- This ring passes weight and twist from a leg's shaft into a rubber spring below it.
- Datum: top plane of the rubber, z = 0, on the leg axis.
- Rubber: ball-shaped, 51 mm across, bore 32 mm. It can be moulded round a skirt 38 mm outside and 5 mm deep.
- Shaft head, of stainless steel: a square 27.94 mm across flats with 6.97 mm corner radii, from z = 0 to 6.5. Above it a 34 mm round shoulder presses down at z = 6.5.
- A 30 mm stem stands inside, its top at z = −3. The shaft head must be free to land on it.
- Loads: 1,350 N down, then the stem takes over; 12 Nm of twist either way.
- In plain view, in rain and sweat.
- 800 needed each year.

The ring needs a bonded skirt below and a positive drive above. Loads are light, so 6061 is strong enough. Bare, it would pit in sweat against the stainless shaft, so it is anodised, about 10 µm thick, before the rubber is moulded on. The skirt's outside and end are masked for the bond, and the rubber then covers them. All sizes hold after anodising. It is turned in one piece, and only the square is milled.

The skirt is 38 mm outside, 32 mm inside and 5 mm long, with a 1 mm radius at its end so that it does not cut the rubber. Its bore clears the stem by 1 mm a side.

Above sits a 43 mm flange, 6.5 mm high. A 28 mm square with 7 mm corners goes right through it and takes the shaft head with 0.03 mm play a side. Retaining compound fills this play, so that the drive does not knock when the twist reverses. It cures poorly between anodised aluminium and stainless steel, so the shaft head is first wiped with activator. The large corners suit a stout cutter and leave 4.6 mm of wall in the flange. They run on 0.3 mm into the skirt, to clear the shaft head's corners, and leave 2.1 mm there, at the thinnest place. The skirt carries only about 4 MPa at that height. Because the square is open below, the shaft head can reach the stem.

The round shoulder rests on the flange outside the four flats. A 0.4 mm chamfer leads the square in. With that taken off, the pressure there is about 10 MPa.

The part in OpenSCAD (millimetres):

```openscad
// Upper cell ring. The brief's datum, the top plane of the rubber, lies at z = 79 here.

$fn = 96;

eps = 0.01;
LEAD = 0.4;  // chamfer at the mouth of a seat
CELL_TOP = 79;
RING_D = 43;
RING_H = 6.5;
// the rubber is vulcanised round a skirt of each end ring
CELL_BORE = 32;
SKIRT_D = 38;
SKIRT_H = 5;
SKIRT_R = 1;
HUB_W = 28;
HUB_R = 7;

RING_ROOF = CELL_TOP + 0.5;
RING_TOP = CELL_TOP + RING_H;
RING_BORE = HUB_W - 3;
HUB_DEPTH = RING_H + 0.3;

UPPER_CELL_RING = concat(
    [[CELL_BORE / 2, CELL_TOP - SKIRT_H]],
    [for (i = [0 : $fn / 4])
        let (a = -90 + i * 360 / $fn)
        [SKIRT_D / 2 - SKIRT_R + SKIRT_R * cos(a),
         CELL_TOP - SKIRT_H + SKIRT_R + SKIRT_R * sin(a)]],
    [
        [SKIRT_D / 2, CELL_TOP],
        [RING_D / 2, CELL_TOP],
        [RING_D / 2, RING_TOP - 1],
        [RING_D / 2 - 1, RING_TOP],
        [RING_BORE / 2, RING_TOP],
        [RING_BORE / 2, RING_ROOF],
        [CELL_BORE / 2, RING_ROOF]
    ]
);

// Square of the hub with rounded corners, widening by flare a side over its height.
module hub_seat(h, flare = 0) {
    c = HUB_W / 2 - HUB_R;
    hull()
        for (x = [-c, c], y = [-c, c])
            translate([x, y, 0])
                cylinder(h = h, r1 = HUB_R, r2 = HUB_R + flare);
}

difference() {
    rotate_extrude()
        polygon(UPPER_CELL_RING);

    translate([0, 0, RING_TOP - HUB_DEPTH])
        hub_seat(HUB_DEPTH + eps);

    translate([0, 0, RING_TOP - LEAD])
        hub_seat(LEAD + eps, LEAD + eps);
}
```
